This cover closes the wiring behind a toy car's motor from below, and a child presses it on without tools. Datum: the motor's axis at its rear face.

- Upper half: meets it at axis height. Two 1.7 mm pins (±0.035) come down 3.6 mm behind and 6.6 mm to each side, as far as 6.5 mm below. Posts of 2.6 mm around them end 1.5 mm below.
- Two strap tails, 1.8 mm thick and about 5.3 wide, have 1.8 mm holes for the pins and must be held down under those posts.
- Leads in 2.2 mm sleeves leave rearward 8.8 mm to each side; hold them against a tug.
- Motor: a boss 5.2 mm across, 3 long. At the bottom is a notch 4.1 mm wide, where the 1.2 mm rear wall ends 9.75 mm below the axis. A pocket in front of it reaches up to 8.85 mm, and ends 2.65 mm in front of the rear face.
- A steel tab lies on the rear face, lower right, more than 4.5 mm below the axis and 4.0 mm from the middle. Its edges must meet the cover after little play, to keep the motor from turning.
- It stays on when the panel is pulled with 15 N. Volume: 100,000 a year.

The pins have to hold firmly, yet their size varies by 0.035 mm each way. The bores are therefore 1.76 mm with three crush ribs, 2 mm long, on a 1.6 mm circle. I estimate 25 N for each pin. That is 50 N for the cover, well above the 15 N pull but near the limit for a child's fingers.

It is an ABS moulding parted at the seam, so bores, ports and motor seat all form in the opening direction. Round bosses carry the bores down to 6.2 mm.

The ports' floor lies 3.3 mm below the seam, which leaves exactly the tails' 1.8 mm under the posts. That doesn't squeeze them; the pins through their holes take the strap's pull. A bead in each port pinches the sleeve.

A hook 4 mm wide catches the motor's rear wall and keeps the cover from sliding off rearward. The panel's pull comes in through the pins, and the half-round seat passes it to the motor's boss. In section the cover is a bar 4.4 mm deep and a leg 3.9 mm to each side, and the steel tab fits in the corner between them, with 0.1 mm of play to the bar and, because the leg tapers downward, about 0.23 mm to the leg. The leg is hollow, to avoid sink marks.

The model, in CadQuery:

```python
"""Lower cap. Drawn along z, parted at the seam.

x runs rearward on the motor's axis, whose rear face is at x = 45.4, and z runs up. The pins come down at x = BALL_X.
"""

from math import radians, tan
import cadquery as cq

BALL_X = 49
BORE_PLAY = 0.06  # of the pins in their bores
RIBS, RIB_GRIP, RIB_ARC, RIB_RAMP = 3, 0.1, 8, 0.5  # narrow crush ribs in those bores are so much tighter than the pins
DRAFT, LEAD_IN = 1, 0.3
MOTOR_X = 17.5
CAN_L = 26.5
BELL_FLANGE = 1.4
BELL_WALL = 1.2
MOTOR_L = CAN_L + BELL_FLANGE
TAIL_D, TAIL_L = 5.2, 3  # the rear bearing's boss
KEY_W, KEY_L, KEY_T = 4, 2.6, 1.2  # the hook: width, reach in front of the motor's rear face, thickness
HOOK_DROP, HOOK_PLAY = 0.9, 0.05
CAP_FROM, CAP_TO = MOTOR_X + MOTOR_L, 53.6
BAR_HALF = 11.5
BAR_H = 4.4
BAR_R = 0.9
BAR_LEAN = 0.15
LEG_HALF, LEG_H, LEG_R = 3.9, 11, 1.5
LEG_SLANT = (50.2, 6.6)  # the slanted rear facet: where it leaves the underside, and how far below the axis it meets the back
CAP_WALL = 1
PORT_IN, PORT_OUT, PORT_H = 4.1, 10.2, 3.3
PIN_Y = 6.6
PIN_D = 1.7
PIN_BOSS_D = 3.8
PIN_BOSS_H = 6.2
PINCH_R = 0.5  # a bead in each port pinches the lead's sleeve against the post, behind the solder joint
PIN_BORE, PIN_RIB_L = PIN_D + BORE_PLAY, 2  # the ribs hold each pin with about 25 N
TAIL_SEAT = TAIL_D + 0.04  # the halves close round the motor's rear boss
HOOK_TIP, HOOK_FACE = LEG_H - KEY_T - HOOK_DROP, CAP_FROM - BELL_WALL - HOOK_PLAY
SLANT = tan(radians(DRAFT))


def mirrored(half):
    """A whole outline from the half that has x >= 0."""
    return [*half, *[(-x, y) for x, y in reversed(half) if x]]


def bore_ribs(shaft, start, length):
    """The ribs in a bore for a shaft of that diameter, which enters along +z over their ramps."""
    bore, crest, ramp = (shaft + BORE_PLAY) / 2, (shaft - RIB_GRIP) / 2, start - RIB_RAMP
    rib = (
        cq.Workplane("XZ")
        .polyline([(bore + 0.1, ramp), (bore, ramp), (crest, start), (crest, start + length), (bore + 0.1, start + length)])
        .close()
        .revolve(RIB_ARC, (0, 0), (0, 1))
    )
    ribs = rib
    for i in range(1, RIBS):
        ribs = ribs.union(rib.rotate((0, 0, 0), (0, 0, 1), i * 360 / RIBS))
    return ribs


LOWER_CAP_SIDE = [(CAP_FROM + SLANT * HOOK_TIP, 0), (CAP_TO, 0), (CAP_TO - SLANT * LEG_SLANT[1], -LEG_SLANT[1]), (LEG_SLANT[0], -LEG_H), (CAP_FROM, -LEG_H), (CAP_FROM, -HOOK_TIP)]

# the section of bar and leg, trimmed to the side view
section = mirrored([(BAR_HALF, 0), (BAR_HALF - BAR_LEAN, -BAR_H), (LEG_HALF, -BAR_H), (LEG_HALF - SLANT * LEG_H, -LEG_H)])
cap = (
    cq.Workplane("YZ", origin=(CAP_FROM, 0, 0))
    .polyline(section)
    .close()
    .extrude(CAP_TO - CAP_FROM)
    .edges("|X")
    .edges(">>Y[-2] or <<Y[-2]")
    .fillet(BAR_R)
    .edges("|X")
    .edges("<Z")
    .fillet(LEG_R)
)
cap = cap.intersect(cq.Workplane("XZ").polyline(LOWER_CAP_SIDE).close().extrude(BAR_HALF + 1, both=True))

port = (
    cq.Workplane("YZ", origin=(CAP_FROM, 0, 0))
    .polyline([(PORT_IN - 0.06, 0), (PORT_OUT + 0.06, 0), (PORT_OUT, -PORT_H), (PORT_IN, -PORT_H)])
    .close()
    .extrude(CAP_TO - CAP_FROM)
)
cap = cap.cut(port).cut(port.mirror("XZ"))
beads = (
    cq.Workplane("XY", origin=(0, 0, -PORT_H))
    .pushPoints([(BALL_X, PORT_OUT), (BALL_X, -PORT_OUT)])
    .circle(PINCH_R)
    .extrude(PORT_H)
)
cap = cap.union(beads)

# bosses for the upper half's pins
for side in (1, -1):
    boss = cq.Solid.makeCone(PIN_BOSS_D / 2, PIN_BOSS_D / 2 + 0.1, PIN_BOSS_H - BAR_H, cq.Vector(BALL_X, side * PIN_Y, -PIN_BOSS_H))
    cap = cap.union(cq.Workplane(obj=boss))
cap = (
    cap.copyWorkplane(cq.Workplane("XY", origin=(0, 0, -PORT_H)))
    .pushPoints([(BALL_X, PIN_Y), (BALL_X, -PIN_Y)])
    .cskHole(PIN_BORE, PIN_BORE + 2 * LEAD_IN, 90, PIN_BOSS_H - PORT_H)
)
ribs = bore_ribs(PIN_D, PIN_BOSS_H - PIN_RIB_L, PIN_RIB_L).rotate((0, 0, 0), (1, 0, 0), 180)
for side in (1, -1):
    cap = cap.union(ribs.translate((BALL_X, side * PIN_Y, 0)))

# hook, seat on the motor's rear boss, and a hollow in the leg
front, under = CAP_FROM - KEY_L, LEG_H - KEY_T
hook = (
    cq.Workplane("XZ", origin=(0, KEY_W / 2, 0))
    .polyline([
        (CAP_FROM + 0.5, -LEG_H),
        (front, -LEG_H),
        (front + 0.1, -HOOK_TIP),
        (HOOK_FACE - LEAD_IN, -HOOK_TIP),
        (HOOK_FACE, -HOOK_TIP - LEAD_IN),
        (HOOK_FACE, -under),
        (CAP_FROM + 0.5, -under),
    ])
    .close()
    .extrude(KEY_W)
    .edges("|Y")
    .edges("<X")
    .fillet(0.3)
)
cap = cap.union(hook)
cap = cap.cut(cq.Workplane("YZ", origin=(CAP_FROM, 0, 0)).circle(TAIL_SEAT / 2).extrude(TAIL_L + 0.3))

front, rear = CAP_FROM + CAP_WALL + 0.2, CAP_TO - CAP_WALL - 0.2
sides = (
    cq.Workplane("YZ", origin=(CAP_FROM, 0, 0))
    .polyline(mirrored([(PORT_IN - CAP_WALL - 0.05, 0), (PORT_IN - CAP_WALL - 0.5, -LEG_H)]))
    .close()
    .extrude(CAP_TO - CAP_FROM)
)
hollow = (
    cq.Workplane("XZ")
    .polyline([
        (front, 0),
        (rear, 0),
        (rear - 0.15, -LEG_SLANT[1] + 0.5),
        (LEG_SLANT[0] - 0.5, CAP_WALL + 0.2 - LEG_H),
        (front + SLANT * LEG_H, CAP_WALL + 0.2 - LEG_H),
    ])
    .close()
    .extrude(LEG_HALF, both=True)
    .intersect(sides)
)
cap = cap.cut(hollow)

result = cap
```
